A machinist sets an inside caliper by turning this nut between finger and thumb, often with oily hands, while feeling for the lightest drag at the feet.

Requirements:
- Runs on a brass M5 × 0.8 screw for about 28 mm of travel.
- Its front end pushes on a loose collar 8 mm across, whose chamfer leaves a flat face 7.6 mm across; the thrust is 4 to 6 N.
- At the end of its travel its back meets a stop, a flat ring 5.7 mm across around the screw.
- Users force it against either end with 0.35 N m, which gives about 350 N along the screw.
- At most 13 mm long, since the screw's length is shared, and at most 16 mm across, since the nut limits how deep the caliper reaches.
- Quantity: 20,000 a year.

Grip wants a large rim, while the collar wants a small end, so the nut is a bell: 8 mm at the front, flaring to a 14 mm rim. It is drilled, tapped, form-turned, knurled and parted from C360 brass bar with the small end outward. The flare is one open curve of 9 mm radius that a form tool can follow.

The rim is 3.7 mm wide with a diamond knurl, which grips in oily fingers. Chamfers on both sides keep the knurl from raising burrs at the edges.

The back is a low cone ending in a 7 mm flat, wide enough for the whole 5.7 mm stop ring. The thread runs the full 11.5 mm, 2.3 diameters, which is still easy to tap; 350 N over it gives about 350 / (π × 4.5 × 11.5 / 2) = 4 MPa.

CAD program (FreeCAD, mm):

```python
"""Thumb nut. A bell with a low cone for its back; the rim is diamond knurled between its chamfers."""

import math
import FreeCAD as App
import Part
from FreeCAD import Vector

THREAD_D = 5
COLLAR_D = 8
NUT_L, NUT_D, BACK_D = 11.5, 14, 7
FLARE_L, FLARE_D, FLARE_R = 6.5, 12.5, 9
RIM_W, RIM_CHAMFER = 3.7, 0.4
KNURLS, KNURL_ANGLE, KNURL_DEPTH = 44, 30, 0.25  # diamond knurl, DIN 82 RGE 1

rim, rim_end, flank = NUT_D / 2, FLARE_L + RIM_W, math.hypot(KNURL_DEPTH, KNURL_DEPTH)
origin, axis = Vector(0, 0, 0), Vector(0, 0, 1)

# The flare bows in towards the axis
start, end = Vector(COLLAR_D / 2, 0, 0), Vector(FLARE_D / 2, 0, FLARE_L)
chord = end - start
sagitta = FLARE_R - math.sqrt(FLARE_R**2 - (chord.Length / 2) ** 2)
middle = (start + end) * 0.5 + Vector(-chord.z, 0, chord.x).normalize() * sagitta
flare = Part.Arc(start, middle, end).toShape()

outline = Part.makePolygon([
    end,
    Vector(rim - RIM_CHAMFER, 0, FLARE_L),
    Vector(rim, 0, FLARE_L + RIM_CHAMFER),
    Vector(rim, 0, rim_end - RIM_CHAMFER),
    Vector(rim - RIM_CHAMFER, 0, rim_end),
    Vector(BACK_D / 2, 0, NUT_L),
    Vector(THREAD_D / 2, 0, NUT_L),
    Vector(THREAD_D / 2, 0, 0),
    start,
])
nut = Part.Face(Part.Wire([flare] + outline.Edges)).revolve(origin, axis, 360)

for lean in KNURL_ANGLE, -KNURL_ANGLE:
    groove = Part.makeBox(
        flank, flank, RIM_W + 1, Vector(-flank / 2, -flank / 2, -(RIM_W + 1) / 2)
    )
    groove.rotate(origin, axis, 45)
    groove.rotate(origin, Vector(1, 0, 0), lean)
    groove.translate(Vector(rim, 0, FLARE_L + RIM_W / 2))
    grooves = [groove.rotated(origin, axis, i * 360 / KNURLS) for i in range(KNURLS)]
    nut = nut.cut(grooves)

result = nut.removeSplitter()
Part.show(result)
```
